- Joins one phase lead of an alternator to a thyristor and a diode.
- Positions from the shaft axis, all in one plane: thyristor pin at radius 29, 0°; diode pin at radius 43, 0°; lead at radius 50, -13°.
- Both pins are 2 mm thick, come from below and end 2.8 mm above the plane on which the link rests.
- The lead is a bundle of twelve 0.8 mm wires.
- The two pins stand in different castings, so their distance varies by up to 0.4 mm.
- 45 A rms, lasting; surroundings up to 150 °C; all three joints are soldered.
- 60,000 a year, three in each machine.

All three joints lie in one plane, so a flat stamping will do and no bend is needed. Copper keeps the heat down: 27 mm of strip, 8 wide and 2 thick, has about 0.04 milliohm at 150 °C and loses 0.09 W at 45 A. The section of 16 mm2 carries 2.8 A/mm2.

The strip runs straight from the thyristor to the diode, then turns toward the lead. Its ends are round, and the inner corner has a 2 mm radius.

The diode's hole is 2.3 mm, close enough for solder to fill. The thyristor's is a slot, 2.3 by 2.9 mm, along the line between the pins. It takes up the variation, so neither pin is forced sideways before soldering. The twelve wires bundle to about 3.2 mm and pass a 3.6 mm hole.

At 2 mm thick, the link leaves 0.8 mm of pin standing out for a visible solder joint. Tin plating helps the solder to wet.

CAD program (OpenSCAD, mm):

```openscad
// Phase link.

$fn = 96;

PLATE_CORNER = 2;
DIODE_R = 43;
THYRISTOR_R = 29;
CELL_PIN_D = 2;
LEAD_R = 50;
LEAD_TURN = -13;
LEAD_HOLE_D = 3.6;
LINK_T = 2;
LINK_W = 8;
PIN_PLAY = 0.3;

eps = 0.01;

function polar(radius, angle) = [radius * cos(angle), radius * sin(angle)];

path = [[THYRISTOR_R, 0], [DIODE_R, 0], polar(LEAD_R, LEAD_TURN)];

module slot(a, b, width) {
    hull()
        for (p = [a, b])
            translate(p) circle(d = width);
}

module strip() {
    // rounds the inner corner of the bend
    offset(r = -PLATE_CORNER) offset(delta = PLATE_CORNER)
        for (i = [0 : len(path) - 2])
            slot(path[i], path[i + 1], LINK_W);
}

module holes() {
    // the thyristor's slot takes up the varying distance between the pins
    slot([THYRISTOR_R - PIN_PLAY, 0], [THYRISTOR_R + PIN_PLAY, 0], CELL_PIN_D + PIN_PLAY);
    translate([DIODE_R, 0]) circle(d = CELL_PIN_D + PIN_PLAY);
    translate(path[2]) circle(d = LEAD_HOLE_D);
}

difference() {
    linear_extrude(height = LINK_T) strip();
    translate([0, 0, -eps])
        linear_extrude(height = LINK_T + 2 * eps) holes();
}
```
